- Removable cover on the side of a drive housing that faces the pallet's goods. Behind it are servo drives and wiring.
- Datum: housing centreline (y = 0) and floor (z = 0).
- Lies on two housing ends whose flat returns begin at y = ±345. At the bottom it must lap a structural plate whose top edge is at z = 510; at the top it laps a lid's flange and may reach z = 878.
- M4 clinch nuts behind: y = ±372 at z = 525, 690 and 850; y = -280, 0 and 280 at z = 864.
- Carries eight glued rubber strips, 710 × 30 × 4, at 45 pitch from z = 520.
- Boxes and bales may press on the strips by about 5 mm before the pallet itself meets the carriage.
- Indoor, dry, with lint.
- 40 a year.

Goods can push this cover by only about 5 mm, so it may flex and needn't be a structure. A flat 2 mm DC01 sheet does it, laser cut and powder coated, with no bends and no tool.

It measures 770 × 383. The sides reach y = ±385, over the returns and past the screws. The lower edge is at z = 495, so it laps the structural plate by 15 and leaves no open joint for lint.

Nine 4.5 mm holes take M4 button screws. They stand outside the strips: the side screws are 17 beyond the rubber's ends, and the top row is 14 above the last strip. So the panel comes off with one key and the rubber stays on.

The part in CadQuery (millimetres):

```python
"""Load panel."""

import cadquery as cq

SKIN_T = 2
CLEAR = {3: 3.4, 4: 4.5, 5: 5.5, 6: 6.6, 8: 9, 10: 11, 12: 13}
HOUSING_Z = 880
LID_Z = HOUSING_Z - SKIN_T
PANEL_Y, PANEL_Z, PANEL_SCREW_Y, LID_SCREW_Z = 385, 495, 372, 864
LOAD_SCREWS = [(y, z) for y in (-PANEL_SCREW_Y, PANEL_SCREW_Y) for z in (525, 690, 850)]
LID_SCREWS = [(y, LID_SCREW_Z) for y in (-280, 0, 280)]

result = (
    cq.Workplane("YZ")
    .center(0, (PANEL_Z + LID_Z) / 2)
    .rect(2 * PANEL_Y, LID_Z - PANEL_Z)
    .extrude(SKIN_T)
    .edges("|X")
    .fillet(4)
    .cut(
        cq.Workplane("YZ")
        .pushPoints(LOAD_SCREWS + LID_SCREWS)
        .circle(CLEAR[4] / 2)
        .extrude(SKIN_T)
    )
)
```
